The upper wheel of a band saw runs free on a fixed axle, which sticks out forward from a tilting bracket. Positions are along the axle from the blade's middle plane, y = 0, with y rearward.
- Wheel bearings: two 6202, bore 15 mm, at y = -17 to -6 and y = 4 to 15 mm. A loose ring between them keeps their inner rings apart. The inner rings measure 21.4 mm across the shoulder.
- Bracket: aluminium, with a 15 mm hole from y = 18 to 39 mm.
- The blade pulls 1,400 N down at y = 0. The axle itself never turns.
- The wheel must come off toward the front.
- A door leaves room as far as y = -25 mm; the rear end must stay ahead of y = 41 mm.
- 3,000 a year.

The axle is a short cantilever, so what counts is its strength where it enters the bracket. There the pull bends it with 1,400 x 18 x 32 / (π x 15.04³) = 75 MPa. The load is steady, because the wheel turns and the axle doesn't, and C45 carries it easily. All its sections are round, so it is turned from bar.

The rear shank is 15.04 mm thick and is pressed into the 15 mm hole. A collar, 20 mm across and 3 mm long, ends the pressing and gives the rear bearing its shoulder. It is smaller than the 21.4 mm inner ring, so it can't rub on the seal.

The bearing seat is made to 15 g6, 14.983 to 14.994 mm, and drawn as 14.98; this fit lets the wheel slide off forward. In front an M12 thread takes a thin nut that clamps both inner rings and the ring between them against the collar. A 9.6 mm relief behind the thread reaches under the front bearing, so the nut meets the ring before the thread runs out.

CAD program (build123d, mm):

```python
"""Upper axle. M12, shaft seat 6202 g6, and a shank that is pressed into the tilt bracket."""

from build123d import *

HUB_FRONT = -17
HUB_BACK = 15
TILT_BACK = 39
AXLE_SEAT = 15
AXLE_COLLAR = HUB_BACK + 3
AXLE_END, AXLE_RELIEF, AXLE_RELIEF_D = HUB_FRONT - 7, (HUB_FRONT, HUB_FRONT + 3), 9.6


def outline(*corners):
    """A face through corners (u, v) or (u, v, radius)."""
    face = Face(Wire.make_polygon([corner[:2] for corner in corners]))
    for u, v, radius in (corner for corner in corners if len(corner) == 3):
        face = face.fillet_2d(radius, [face.vertices().sort_by_distance((u, v, 0))[0]])
    return face if face.normal_at().Z > 0 else -face


def turned(axis, *corners, mode=Mode.ADD):
    """Revolves corners (radius, place along the axis) about that axis."""
    plane, about = {"x": (Plane.YX, Axis.X), "y": (Plane.XY, Axis.Y), "z": (Plane.XZ, Axis.Z)}[axis]
    revolve(plane * outline(*corners), about, mode=mode)


journal, shank_r, (start, stop), neck = 7.49, AXLE_SEAT / 2 + 0.02, AXLE_RELIEF, AXLE_RELIEF_D / 2
with BuildPart() as axle:
    turned("y", (0, AXLE_END), (neck, AXLE_END), (6, AXLE_END + 1), (6, start), (neck, start), (neck, stop), (7, stop), (journal, stop + 0.5), (journal, HUB_BACK), (10, HUB_BACK), (10, AXLE_COLLAR),
           (shank_r, AXLE_COLLAR), (shank_r, TILT_BACK - 2), (7, TILT_BACK - 0.5), (0, TILT_BACK - 0.5))

result = axle.part
```
